- In a switch deck, turns a cam's shape into the lift of a sprung copper contact bridge. Distances are from the cam's axis.
- Cam: nylon, track 6 mm wide, rim radius 9 mm, notch floor 6.4 mm, flanks at about 30 degrees.
- Guides: two facing walls 8.2 mm apart, each with a radial groove 1.1 mm deep and 2.7 mm wide, from 6.1 to 17.5 mm.
- Bridge: a 5.2 mm boss under its centre must be held at 14.0 mm while the follower is on the rim. The strip's waist there is 6.7 mm wide and 2.8 mm long, and the follower must keep it from turning.
- In the notch the follower must come clear of the bridge, which stops after 2 mm.
- Load: 5 N inward, about 3 N sideways. Parting stuck contacts: up to 40 N. Arcs nearby; greased.
- 700,000 a year.

This piece must slide freely beside an arc and keep its size. PBT-GF30 V0 is flame retardant and takes up little moisture, so it will not swell in the grooves. Its glass may wear the nylon cam, which is to be tested with grease.

- Two rails, 2.5 mm thick, span 10.1 mm across the grooves with 0.3 mm of play. They run from near the nose to 3.2 mm past the bridge's pad, and stay in the grooves over the whole 2.6 mm stroke.
- The rails stand 6.9 mm apart and enter the strip's waist, so they also keep the bridge square.
- The nose has a full 1.2 mm radius, 5 mm below the pad: 9 + 5 = 14 mm on the rim. In the notch the pad drops to 11.4 mm, 0.6 mm clear of the resting bridge.
- Stuck contacts press the pad with 40 / (2.5 x 5) = 3.2 MPa.

It is moulded along its stroke, so no seam crosses the nose.

The model, in CadQuery:

```python
"""Follower. The pad under the bridge is z = 0, and Z points away from the cam, whose axis runs along Y at z = -14 when the nose is on the rim."""

import cadquery as cq

GUIDE_DRAFT = 0.5
RUN = 0.3
PLAY = 0.2
SLIP = 0.1
ROUND = 0.4  # moulded corners
DECK_PITCH = 11.5
FLOOR = 3.3
ROOM = DECK_PITCH - FLOOR
GUIDE_DEPTH = 1.1
CONTACT_Y = 11.1
TIP_H = 0.7
GAP = 2
BRIDGE_WAIST = 6.7
CUP_H = 0.5
BRIDGE_Y = CONTACT_Y + 2 * TIP_H + GAP
CAM_R = 9
FOLLOWER_T, FOLLOWER_W, FORK_W, FORK_H, NOSE_R = 2.5, ROOM + 2 * GUIDE_DEPTH - RUN, BRIDGE_WAIST + PLAY, 3.2, 1.2
FORK_Y = BRIDGE_Y - CUP_H


def drafted(sketch, height, angle):
    """A level sketch extruded up, its sides leaning in."""
    return cq.Workplane("XY").placeSketch(sketch).extrude(height, taper=angle)


tip = CAM_R - FORK_Y
rails = (
    cq.Sketch()
    .rarray(1, (FOLLOWER_W + FORK_W) / 2, 1, 2)
    .rect(FOLLOWER_T, (FOLLOWER_W - FORK_W) / 2)
    .reset()
    .vertices()
    .fillet(ROUND / 2)
)
web = (
    cq.Workplane("XZ")
    .moveTo(FOLLOWER_T / 2, 0)
    .lineTo(-FOLLOWER_T / 2, 0)
    .lineTo(-NOSE_R, tip + NOSE_R)
    .threePointArc((0, tip), (NOSE_R, tip + NOSE_R))
    .close()
    .extrude(FORK_W / 2 + RUN, both=True)
)
follower = (
    drafted(rails, FORK_H, GUIDE_DRAFT)
    .union(drafted(rails, -(tip + SLIP), GUIDE_DRAFT).mirror("XY"))
    .union(web)
)

result = follower
```
